An enclosed limit switch has to be held above a valve gearbox so that a turning flag can press its plunger. Take the flag's axis at the lid's top face as datum. The switch is 27 mm wide and 59.5 mm long, centred 13.5 mm to the right, and runs forward from 9 mm in front of the axis, with its base 9 mm up. It has M4 tapped holes in its base at 21 mm right, 64 mm forward, and 6 mm right, 36 mm forward. The flag's base sweeps a 25 mm radius up to 7 mm high. On it stands an upright blade, taller than the switch, that sweeps a 23 mm radius behind the switch and to its left. The lid ends 58 mm forward and 51 mm to each side, and offers M5 screws 45 mm to each side, 49 mm forward. Plunger forces are small, but the place is wet. We need 3,000 a year.

The flag's base has to turn beneath the switch, so the bracket is a hat: two feet on the lid, two upright legs and a raised top at 9 mm. With 1 mm sheet the underside is at 8 mm, 1 mm clear of the flag's base.

It is laser cut from DC01, bent four times with a 1 mm inside radius, then zinc plated. At this volume that is cheaper than a press tool.

The legs stand 37 mm to the left and 27 mm to the right, outside the flag's sweep. To the left of the switch the top starts only 27 mm forward of the axis, so that the blade can pass. The feet go under the lid's own M5 screws, so no extra holes are needed.

A tongue as wide as the switch runs 11 mm past the lid's front edge and carries the forward M4 screw. The rear screw is hidden under the hat, so the switch is screwed on before the bracket is fitted.

CAD program (OpenSCAD, mm):

```openscad
// Bracket.

$fn = 96;
eps = 0.01;

BOX_X = 51;
BOX_FRONT = -58;
FRONT_SCREWS = [[-45, -49], [45, -49]];
COVER_CLEAR = 5.5;
SHEET = 1;
BEND_R = 1;
BRACKET_H = 9;
BRACKET_LEFT = -37;
BRACKET_RIGHT = 27;
BRACKET_NARROW = -27;
BRACKET_BACK = -9;
FOOT_BACK = -35;
TONGUE_Y = -69;
RELIEF = 1.5;
SWITCH_W = 27;
SWITCH_X = 13.5;
SWITCH_SCREWS = [[21, -64], [6, -36]];
M4_CLEAR = 4.5; // from below

left = BRACKET_LEFT;
right = BRACKET_RIGHT;
top = BRACKET_H;
inner = BEND_R;
outer = BEND_R + SHEET;
tongue_back = BOX_FRONT - RELIEF / 2; // halfway along the relief

// points of a quarter bend from angle a to angle b
function arc(center, r, a, b, n = $fn / 4) =
    [for (i = [0:n]) let (t = a + (b - a) * i / n) center + r * [cos(t), sin(t)]];

module bracket_plan() {
    difference() {
        polygon([
            [-BOX_X, BOX_FRONT],
            [SWITCH_X - SWITCH_W / 2, BOX_FRONT],
            [SWITCH_X - SWITCH_W / 2, TONGUE_Y],
            [BRACKET_RIGHT, TONGUE_Y],
            [BRACKET_RIGHT, BOX_FRONT - RELIEF],
            [BRACKET_RIGHT - 3, BOX_FRONT - RELIEF],
            [BRACKET_RIGHT - 3, BOX_FRONT],
            [BOX_X, BOX_FRONT],
            [BOX_X, FOOT_BACK],
            [BRACKET_RIGHT + 7, BRACKET_BACK],
            [SWITCH_X - SWITCH_W / 2, BRACKET_BACK],
            [SWITCH_X - SWITCH_W / 2, BRACKET_NARROW],
            [-BOX_X, BRACKET_NARROW]
        ]);
        for (p = FRONT_SCREWS) translate(p) circle(d = COVER_CLEAR);
        for (p = SWITCH_SCREWS) translate(p) circle(d = M4_CLEAR);
    }
}

module bracket_profile() {
    left_foot = [left - inner, outer];
    left_top = [left + outer, top - outer];
    right_top = [right - outer, top - outer];
    right_foot = [right + inner, outer];

    polygon(concat(
        [[-BOX_X, 0]],
        arc(left_foot, outer, -90, 0),
        arc(left_top, inner, 180, 90),
        arc(right_top, inner, 90, 0),
        arc(right_foot, outer, 180, 270),
        [[BOX_X, 0], [BOX_X, SHEET]],
        arc(right_foot, inner, 270, 180),
        arc(right_top, outer, 0, 90),
        arc(left_top, outer, 90, 180),
        arc(left_foot, inner, 0, -90),
        [[-BOX_X, SHEET]]
    ));
}

// runs eps into the tongue; the plan trims the rest of the front edge
module bracket() {
    rotate([90, 0, 0])
        linear_extrude(-tongue_back + eps)
            bracket_profile();
}

// tongue under the switch
module tongue() {
    translate([SWITCH_X - SWITCH_W / 2, TONGUE_Y, top - SHEET])
        cube([SWITCH_W, tongue_back - TONGUE_Y, SHEET]);
}

intersection() {
    union() {
        bracket();
        tongue();
    }
    translate([0, 0, -eps])
        linear_extrude(top + 2 * eps)
            bracket_plan();
}
```
